The seat of a folding chair hinges at the rear on an 8 mm steel rod that runs across the chair, and this piece holds the rod's left end to the left rear leg. The leg is a 40 mm solid bamboo pole. Measured from the leg's axis and the floor end, the rod lies 33.9 mm in front and 479.5 mm up. The seat's side rail passes 4 mm inboard of the leg's inner face, with only a washer between. A sitter pulls the rod forward, square to the leg, with up to about 800 N. A sideways push on an armrest can load it along its length with up to 1,000 N. The chair is used outdoors, and 2,000 are made yearly.

Two loads shape it. The forward pull would drag a flat plate off its screws, so the bracket wraps the leg: a 38 mm high flange hooks behind and bears on the wood. The pull itself is mild, 800 N / (8 x 4 mm) = 25 MPa at the hole.

The push along the rod sets the thickness. The web leaves its seat on the leg 22 mm from the rod, so 1,000 N gives 22 Nm. Spread over about 68 mm of web, 4 mm sheet sees about 121 MPa. At 3 mm it would be 216 MPa, too close to the 235 MPa yield of S235.

The web is let into a flat on the leg and ends flush with the pole's inner face, which leaves the 4 mm gap free. Three countersunk 5 mm screws hold the web and one the flange, at different heights so that they don't meet. The rod hole is 8.4 mm. The sheet is laser cut, bent at an inside radius of one thickness, drilled and zinc plated.

The model, in OpenSCAD:

```openscad
// Left bracket.

$fn = 96;

LEG_D = 40;
POLE_D = 38;
PLATE = 4;
EYE_R = 8;
PLAY = 0.4;
SCREW_HOLE = 5.5;
SCREW_SINK = 10;
FLANGE = [418, 456];
FLANGE_Y = 19;
FLANGE_SCREW = (FLANGE[0] + FLANGE[1]) / 2;
WEB_SCREWS = [462, 487, 512];
WEB_TOP = 524;
WEB_Y = 11;
FLAT = LEG_D / 2 - PLATE;
PIVOT = [-54, 686];
SEAT_LEAN = 5;
REAR_PIVOT = -204;
ROD_D = 8;
SEAT_PIVOT = PIVOT + [
    POLE_D * cos(SEAT_LEAN) + REAR_PIVOT * sin(SEAT_LEAN),
    REAR_PIVOT * cos(SEAT_LEAN) - POLE_D * sin(SEAT_LEAN)
];

inner = FLAT;
outer = LEG_D / 2;
rear = FLANGE_Y + PLATE;
eps = 0.01;

module web_profile() {
    bend = FLANGE_Y - PLATE;
    y = SEAT_PIVOT[0];
    z = SEAT_PIVOT[1];
    difference() {
        offset(r = -2) offset(delta = 2) {
            offset(r = EYE_R) offset(delta = -EYE_R)
                polygon([
                    [WEB_Y, FLANGE[0]], [WEB_Y, WEB_TOP], [-WEB_Y, WEB_TOP],
                    [y - 12, z + 12], [y - 12, z - 12], [-WEB_Y, FLANGE[0]]
                ]);
            translate([0, FLANGE[0]])
                square([bend, FLANGE[1] - FLANGE[0]]);
        }
        translate(SEAT_PIVOT)
            circle(d = ROD_D + PLAY);
    }
}

module bracket_web() {
    translate([inner, 0, 0])
        rotate([90, 0, 90])
            linear_extrude(PLATE)
                web_profile();
}

// Rectangle up to [x, y] with that corner rounded, its other sides grown by e
module corner(x, y, r, e = 0) {
    hull() {
        translate([-outer - e, -e]) {
            square([x - r + outer + e, y + e]);
            square([x + outer + e, y - r + e]);
        }
        translate([x - r, y - r])
            circle(r);
    }
}

module angle() {
    translate([0, 0, FLANGE[0]])
        linear_extrude(FLANGE[1] - FLANGE[0])
            difference() {
                corner(outer, rear, 2 * PLATE);
                corner(inner, FLANGE_Y, PLATE, eps);
            }
}

// Countersunk screw hole, going down from z = 0
module screw_hole() {
    translate([0, 0, -PLATE - eps])
        cylinder(h = PLATE + 2 * eps, d = SCREW_HOLE);
    translate([0, 0, -SCREW_SINK / 2])
        cylinder(h = SCREW_SINK / 2 + eps, r1 = 0, r2 = SCREW_SINK / 2 + eps);
}

module bracket() {
    difference() {
        union() {
            bracket_web();
            angle();
        }
        for (z = WEB_SCREWS)
            translate([outer, 0, z])
                rotate([0, 90, 0])
                    screw_hole();
        translate([0, rear, FLANGE_SCREW])
            rotate([-90, 0, 0])
                screw_hole();
    }
}

bracket();
```
